Between two raised panels on a rover's drum, the customer wants a piece of trim that looks like a row of cooling ribs running out into a ramp. It lies on painted aluminium skin of 415 mm radius, which may be anywhere from −55 to 70 °C. At the trim's front edge the panels are 100 mm apart, measured round the skin, and the gap widens to about 150 mm within the next 62 mm; the panels stand 25 mm high. It carries no load, and the skin under it may not be drilled. Four a year are needed.

Four small curved pieces a year don't justify a mould, so they are printed in PA12 powder, which stands 70 °C and needs no supports under the ribs. The underside follows the 415 mm skin and has no holes, because the pad is glued. The glue must be soft: PA12 shrinks by about 0.1 mm per metre and degree and aluminium by 0.023, so from 20 to −55 °C the 104 mm pad shortens 0.6 mm more than the skin, or 0.3 mm at each end. Its 90 mm width shrinks likewise, by 0.26 mm at each side, so the corners move 0.4 mm. A 1 mm bed of silicone that stays soft at −55 °C takes that as 40% shear; a thin, hard glue line could peel.

The narrow front end of the gap sets the width. I take 12.5° of arc, or 90 mm, which leaves almost 5 mm to each panel. The sides run straight back from there, so they stay clear as the gap widens.

Five ribs at 12 mm pitch stand 6 mm above a 3 mm floor. Each is 5 mm wide on top with sloping flanks, so paint reaches the grooves. Behind them a ramp falls from 9 to 1.5 mm, and the whole is 104 mm long. At 10 mm, with its bed, the pad stays well below the 25 mm panels, which shield it from knocks.

The part in FreeCAD (millimetres):

```python
"""Top rib pad."""

import FreeCAD as App
import Part
from FreeCAD import Vector

DRUM_R = 415
VENT_RIBS = 5
VENT_PITCH = 12
VENT_RAMP = 44
VENT_H = 9

angle = 12.5

ribs = [p for k in range(VENT_RIBS) for z in [k * VENT_PITCH] for p in ((DRUM_R + 3, z), (DRUM_R + VENT_H, z + 2), (DRUM_R + VENT_H, z + 7), (DRUM_R + 3, z + 9))]
end = VENT_RIBS * VENT_PITCH
points = [(DRUM_R, 0), *ribs, (DRUM_R + 3, end), (DRUM_R + VENT_H, end + 2), (DRUM_R + 1.5, end + VENT_RAMP), (DRUM_R, end + VENT_RAMP)]

section = Part.Face(Part.makePolygon([Vector(r, 0, z) for r, z in [*points, points[0]]]))
section.rotate(Vector(0, 0, 0), Vector(0, 0, 1), -angle / 2)
pad = section.revolve(Vector(0, 0, 0), Vector(0, 0, 1), angle)

result = pad
Part.show(result)
```
